A sliding instrument head hangs its weight on a micrometer, and this part carries the micrometer at the head's upper end. It sits on the top edge of a plate 140 mm wide and 10 mm thick, which is open in the middle over 57.5 mm and has M5 threads 53 mm to each side of its centre, 5 mm behind its front face. The micrometer's 12 mm stem is 18 mm long under its shoulder, takes a nut 6 mm thick and 18 mm across flats, and stands on the centre line 26 mm behind that front face; it pushes up with at most 45 N. Two are needed a year.

The part must bridge an open plate and hold a stem behind it. One milled piece of 6061-T6 does both: a bar 140 × 12 mm that closes the gap, with a rounded lobe 28 mm wide reaching back to the stem.

The stem sets the thickness. From its 18 mm, the nut takes 6 mm, so a 10 mm bar leaves 2 mm of thread standing out. The hole is reamed to 12.02 mm, so the stem slides in with little play. That alone would let it lean by 0.1°, but the nut draws its shoulder flat on to the bar and keeps it upright. 8 mm of wall surrounds the hole. The lobe is wide enough for the whole nut to bear on.

The push of 45 N acts 21 mm behind the screws and twists the bar with 0.95 N m. Half goes to each side, about 1.8 MPa in the 12 × 10 mm section. Bending between the screws adds at most 45 × 106 / 4 / 200 = 6 MPa. Fillets of 8 mm join the lobe to the bar.

The model, in FreeCAD:

```python
"""Top bar. Closes the plate's open middle and holds the micrometer's 12 stem.

Origin on the plate's top edge, at the middle of its front face; Y runs back and Z up.
MIKE_Y and GUIDE_H count from a plane 28 in front of that face.
"""

import FreeCAD as App
import Part
from FreeCAD import Vector

CLEARANCE = {3: 3.4, 4: 4.5, 5: 5.5, 8: 9}
SLIP = 0.02
RAIL_X = 53
GUIDE_H = 28
SLIDE_W = 140
SLIDE_T = 10
TOP_T, TOP_D, TOP_LOBE, MIKE_Y, MIKE_STEM = 10, 12, 14, 54, 12
TOP_SCREWS = [(-RAIL_X, SLIDE_T / 2), (RAIL_X, SLIDE_T / 2)]
DOWN = Vector(0, 0, -1)


def cleared(shape, places, m, depth):
    """A screw's clearance hole."""
    for p in places:
        shape = shape.cut(Part.makeCylinder(CLEARANCE[m] / 2, depth, p, DOWN))
    return shape


def reamed(shape, places, d, depth):
    """An H7 hole with a 0.3 lead-in."""
    for p in places:
        shape = shape.cut(Part.makeCylinder(d / 2, depth, p, DOWN))
        shape = shape.cut(Part.makeCone(d / 2 + 0.3, d / 2, 0.3, p, DOWN))
    return shape


mike_y = MIKE_Y - GUIDE_H
outline = Part.makePolygon([
    Vector(-TOP_LOBE, mike_y, 0),
    Vector(-TOP_LOBE, TOP_D, 0),
    Vector(-SLIDE_W / 2, TOP_D, 0),
    Vector(-SLIDE_W / 2, 0, 0),
    Vector(SLIDE_W / 2, 0, 0),
    Vector(SLIDE_W / 2, TOP_D, 0),
    Vector(TOP_LOBE, TOP_D, 0),
    Vector(TOP_LOBE, mike_y, 0),
])
lobe = Part.Arc(
    Vector(TOP_LOBE, mike_y, 0),
    Vector(0, mike_y + TOP_LOBE, 0),
    Vector(-TOP_LOBE, mike_y, 0),
).toShape()
plan = Part.Face(Part.Wire(outline.Edges + [lobe]))
bar = plan.extrude(Vector(0, 0, TOP_T))

# the two upright inner corners where the lobe meets the bar
corners = [
    e for e in bar.Edges
    if e.BoundBox.ZLength > TOP_T / 2
    and abs(e.CenterOfMass.y - TOP_D) < 0.01
    and abs(e.CenterOfMass.x) < SLIDE_W / 4
]
bar = bar.makeFillet(8, corners)

bar = cleared(bar, [Vector(x, y, TOP_T) for x, y in TOP_SCREWS], 5, TOP_T)
bar = reamed(bar, [Vector(0, mike_y, TOP_T)], MIKE_STEM + SLIP, TOP_T)

result = bar
Part.show(result)
```
